We need 120,000 a year of the stationary contact for a three-pole contactor, two per pole. It takes current from the terminal to the silver alloy tip where a moving bridge lands.

The part lies in a groove 12.4 mm wide in a moulded deck. Datum: the groove's floor, at the pole's centre; distances run outward.
- 4.5 mm: edge of an opening for the moving post.
- 11 mm: centre of the tip, a disc 7 mm across and 1.5 mm high, brazed on. Its face must stand 3.5 mm above the floor.
- 18 to 20 mm: the arc chamber's end wall, its lower edge 2.3 mm above the floor. Keep fixings outside it. The deck is solid from there to 26 mm.
- 31.5 mm: M5 terminal screw, with a saddle 10 mm long whose lips stand 13.6 mm apart. Under it is a bore 7.2 mm across and 2.2 mm deep, which goes on 5.5 mm across to a depth of 8.2 mm for the screw's tip.
- 38.7 mm: the deck's outer face.

It carries 16 A steadily and 115 A at each start. The bridge lands 100,000 times and presses each tip with up to 4.9 N.

The tip's height settles the thickness: 3.5 − 1.5 = 2 mm. The strip then passes under the chamber's end wall with 0.3 mm to spare.

I use brass because the terminal's thread is cut in the strip itself, and soft copper would strip sooner under repeated tightening. A collar drawn 2 mm down doubles the thread to 4 mm, five turns of M5. At 120,000 a year, one stamped piece with its own thread saves a loose nut at every terminal.

The strip is 12 mm wide, so the groove stops it turning with the screw. It starts 7 mm out, 0.5 mm short of the tip's edge, and ends at 37 mm, just beyond the saddle.

A 3.4 mm hole at 23 mm takes a 2.9 mm tapping screw. Its 5.5 mm head begins 20.25 mm out, clear of the chamber wall and the arc. This hole is the narrowest place in the current's path: (12 − 3.4) × 2 = 17.2 mm², or 115 / 17.2 = 6.7 A/mm² during a start.

Silver plating keeps the clamped joint's resistance low and, unlike tin, survives the brazing.

CAD program (CadQuery, mm):

```python
"""Fixed contact."""

import cadquery as cq

CLEAR = {3: 3.4, 3.5: 3.9, 4: 4.5, 5: 5.5, 6: 6.6}  # clearance holes
COLLAR_H = {(3, 1.2): 1.1, (4, 1.2): 1.3, (4, 2): 1.7, (5, 2): 2}  # drawn and tapped collars, by thread and sheet
STRIP_T, STRIP_W = 1.2, 8  # coil, auxiliary and control terminals
CONTACT_T, CONTACT_W, CONTACT_FROM, CONTACT_TO = 2, 12, 7, 37
FIXING_Y = 23
TERMINAL_Y = 31.5
STRIPS = {5: (CONTACT_W, CONTACT_T), 4: (STRIP_W, STRIP_T)}  # width and thickness at M5 and M4 terminals

thread = 5

w, t = STRIPS[thread]

# The terminal thread's collar, drawn down from the strip, whose underside is at z = 0.
collar = (
    cq.Workplane("XY", origin=(0, TERMINAL_Y, 0))
    .circle((thread + t) / 2)
    .extrude(-COLLAR_H[thread, t])
)

contact = (
    cq.Workplane("XY", origin=(0, (CONTACT_FROM + CONTACT_TO) / 2, 0))
    .rect(w, CONTACT_TO - CONTACT_FROM)
    .extrude(t)
    .edges("|Z")
    .fillet(1.5)
    .union(collar)
    .faces(">Z")
    .workplane(origin=(0, FIXING_Y, 0))
    .hole(CLEAR[3])
    .faces(">Z")
    .workplane(origin=(0, TERMINAL_Y, 0))
    .hole(thread)
)

result = contact
```
